The body of a 5 mL dispenser tip, 8,000,000 a year, must show its fill of water, ethanol or dilute bleach while a piston displaces 100 µL/mm within 1%. Measured down from the flange underside, where two latches hold it against 60 N, the piston's 11.42 mm sealing bead runs from 23.7 to 77.2 mm and needs 0.08 to 0.20 mm squeeze; its 5° conical face lands at 77.8 mm, 8.8 mm across, and its spike, 2.6 narrowing to 1.5 mm at 106 mm, needs 0.3 mm clearance inside a nozzle reaching 40 mm into 8 mm wells. Above the underside, the socket takes a rim 24 mm across, 4.2 mm high, which a 5.4 mm guide, 0.7 mm deep, turns into line at seven equal positions, where 2 mm buttons on a 20.5 mm circle end 3.4 mm up and read one pressed, two free, two pressed, two free.

The dose depends on the bore, so that comes first: 11.28 mm gives 99.9 µL/mm and 0.14 mm of squeeze. It has no draft, because 0.1° over the stroke would change the dose by 3.3%.

Medical PP is translucent and resists the liquids. Injection moulding along the axis suits the volume and needs no slides. The cylinder wall is 0.71 to 0.86 mm. A 60 N push makes 6 bar, or 5.5 MPa at the lowest tick, where 0.62 mm remains. The ticks are 0.1 mm deep with sloping flanks, so they strip from the cavity.

The nozzle is 47 mm long and at most 5.6 mm across; its passage follows the spike. Above the bore a funnel leads the piston in.

Seven noses, 4.4 mm wide, leave 5.6 mm for the guide and narrow upward to turn the tip. Fields 0.3 mm deep press the buttons by 0.5 mm; those 1.4 mm deep clear them by 0.6 mm.

CAD program (CadQuery, mm):

```python
"""Barrel; heights are measured up from the outlet, which puts the flange underside at 126."""

import cadquery as cq
from math import degrees, radians, tan

DRAFT, FINE_R, EDGE_R, BLEND_R = 1, 0.2, 0.3, 0.5
CYLINDER_FOOT_D, CYLINDER_TOP_D = 12.7, 13
BORE_D = 11.28  # 100 microlitres a millimetre, so without draft and held to 0.03
TIP_D, TIP_Z, TIP_R = 1.7, 4, 10  # the end taper
NOZZLE_END_D, NOZZLE_ROOT_D = 3, 5.6
OUTLET_D, THROAT_END_D, THROAT_ROOT_D = 0.9, 1.5, 3.2  # inside the nozzle
SHOULDER_Z, SHOULDER_ANGLE, SHOULDER_R = 46.8, 5, 1
FLOOR_T = 1.2
FUNNEL_Z, NECK_Z, NECK_D, FUNNEL_R = 115, 120.5, 18, 6
NECK_T = 1
FLANGE_Z, FLANGE_D, FLANGE_H, CROWN_D = 126, 24, 4.2, 22.4
MOUTH_D, MOUTH_CONE = 19.4, (126.7, 127.9)  # cores the flange out and leads the piston in
NOSES = 7  # end in a ridge and turn the tip into line
NOSE_FOOT_W, NOSE_FOOT_H = 4.4, 1.2  # the dispenser's guide, 5.4 wide, passes between them
FIELD_W, FIELD_ANGLE, HIGH, LOW = 4, 80, 0.3, 1.4  # high fields press the dispenser's buttons
CODE = (HIGH, LOW, LOW, HIGH, HIGH, LOW, LOW)  # an odd number is high
ML_PITCH, CAPACITY_ML = 10, 5
RESERVE = 1.5  # stroke left below the lowest tick, which keeps the trapped air out of the last dose
TICK_W, TICK_H = (1.8, 4.3), (0.4, 1)  # the lowest and the highest
TICK_DEPTH = 0.1
FACE_D = 8.8
FLOOR_Z = SHOULDER_Z + FLOOR_T
WAIST_Z, TOP_Z = FLANGE_Z + NOSE_FOOT_H, FLANGE_Z + FLANGE_H


def rise(run, angle):
    return run * tan(radians(angle))


def between(ends, share):
    return ends[0] + (ends[1] - ends[0]) * share


def floor_z(d):
    """Height of the barrel's conical floor at a diameter."""
    return FLOOR_Z + rise((d - THROAT_ROOT_D) / 2, SHOULDER_ANGLE)


FACE_Z, RIM_Z = floor_z(FACE_D), SHOULDER_Z + rise((CYLINDER_FOOT_D - NOZZLE_ROOT_D) / 2, SHOULDER_ANGLE)
ZERO_Z = FACE_Z + RESERVE


def section(*corners):
    """Half section about Z through (diameter, height) corners; a third number rounds a corner."""
    points = [(d / 2, z) for d, z, *_ in corners]
    half = cq.Sketch().polygon(points + points[:1])
    for d, z, *radius in corners:
        if radius:
            corner = cq.selectors.NearestToPointSelector((d / 2, z, 0))
            half = half.reset().vertices(corner).fillet(radius[0])
    return cq.Workplane("XZ").placeSketch(half.reset())


def turned(*corners, arc=360):
    """The half section through the corners, revolved about Z."""
    return section(*corners).revolve(arc, (0, 0, 0), (0, 1, 0))


def barrel_room():
    """The inside of the barrel, from the outlet to the mouth."""
    neck_d, (cone_foot, cone_top) = NECK_D - 2 * NECK_T, MOUTH_CONE
    return turned(
        (0, 0), (OUTLET_D, 0), (THROAT_END_D, TIP_Z, TIP_R), (THROAT_ROOT_D, FLOOR_Z, EDGE_R),
        (BORE_D, floor_z(BORE_D), FINE_R), (BORE_D, FUNNEL_Z, FUNNEL_R),
        (neck_d - 2 * rise(cone_foot - NECK_Z, DRAFT), NECK_Z, FUNNEL_R), (neck_d, cone_foot, BLEND_R),
        (MOUTH_D - 2 * rise(TOP_Z - cone_top, DRAFT), cone_top, BLEND_R), (MOUTH_D, TOP_Z), (0, TOP_Z))


lean = 2 * rise(TOP_Z - WAIST_Z, DRAFT)

# Aligning noses, narrowing upward to a rounded ridge
half = NOSE_FOOT_W / 2
outline = (
    cq.Sketch()
    .polygon([(-half, FLANGE_Z), (half, FLANGE_Z), (half, WAIST_Z), (0, TOP_Z), (-half, WAIST_Z), (-half, FLANGE_Z)])
    .vertices(">Y")
    .fillet(FINE_R)
    .reset()
)
nose = (
    cq.Workplane("XZ")
    .placeSketch(outline)
    .extrude(-FLANGE_D / 2)
    .intersect(turned((0, FLANGE_Z), (FLANGE_D, FLANGE_Z, EDGE_R), (FLANGE_D, WAIST_Z), (FLANGE_D - lean, TOP_Z),
                      (0, TOP_Z)))
)

# Nozzle, cylinder, funnel and flange
barrel = turned(
    (0, 0), (TIP_D, 0), (NOZZLE_END_D, TIP_Z, TIP_R), (NOZZLE_ROOT_D, SHOULDER_Z, BLEND_R),
    (CYLINDER_FOOT_D, RIM_Z, SHOULDER_R), (CYLINDER_TOP_D, FUNNEL_Z, FUNNEL_R),
    (NECK_D - 2 * rise(FLANGE_Z - NECK_Z, DRAFT), NECK_Z, FUNNEL_R), (NECK_D, FLANGE_Z, BLEND_R),
    (CROWN_D, FLANGE_Z), (CROWN_D, WAIST_Z), (CROWN_D - lean, TOP_Z), (0, TOP_Z))
for k in range(NOSES):
    barrel = barrel.union(nose.rotate((0, 0, 0), (0, 0, 1), k * 360 / NOSES))
barrel = barrel.cut(barrel_room())

# Code fields between the noses
for k, depth in enumerate(CODE):
    top = FIELD_W / 2
    foot = top - rise(depth, 90 - FIELD_ANGLE)
    field = (
        cq.Sketch()
        .polygon([(-foot, TOP_Z - depth), (foot, TOP_Z - depth), (top, TOP_Z), (-top, TOP_Z), (-foot, TOP_Z - depth)])
        .vertices("<Y")
        .fillet(EDGE_R)
        .reset()
    )
    notch = cq.Workplane("XZ").placeSketch(field).extrude(FLANGE_D / 2)
    barrel = barrel.cut(notch.rotate((0, 0, 0), (0, 0, 1), k * 360 / NOSES))

# Ticks, engraved with sloping flanks
for ml in range(CAPACITY_ML + 1):
    z, share = ZERO_Z + ml * ML_PITCH, ml / CAPACITY_ML
    d = between((CYLINDER_FOOT_D, CYLINDER_TOP_D), (z - RIM_Z) / (FUNNEL_Z - RIM_Z))
    half, arc = between(TICK_H, share) / 2, degrees(2 * between(TICK_W, share) / d)
    tick = turned(*[(d + 2 * out, z + side * (half + out)) for out, side in
                    ((-TICK_DEPTH, -1), (TICK_DEPTH, -1), (TICK_DEPTH, 1), (-TICK_DEPTH, 1))], arc=arc)
    barrel = barrel.cut(tick.rotate((0, 0, 0), (0, 0, 1), -90 - arc / 2))

result = barrel
```
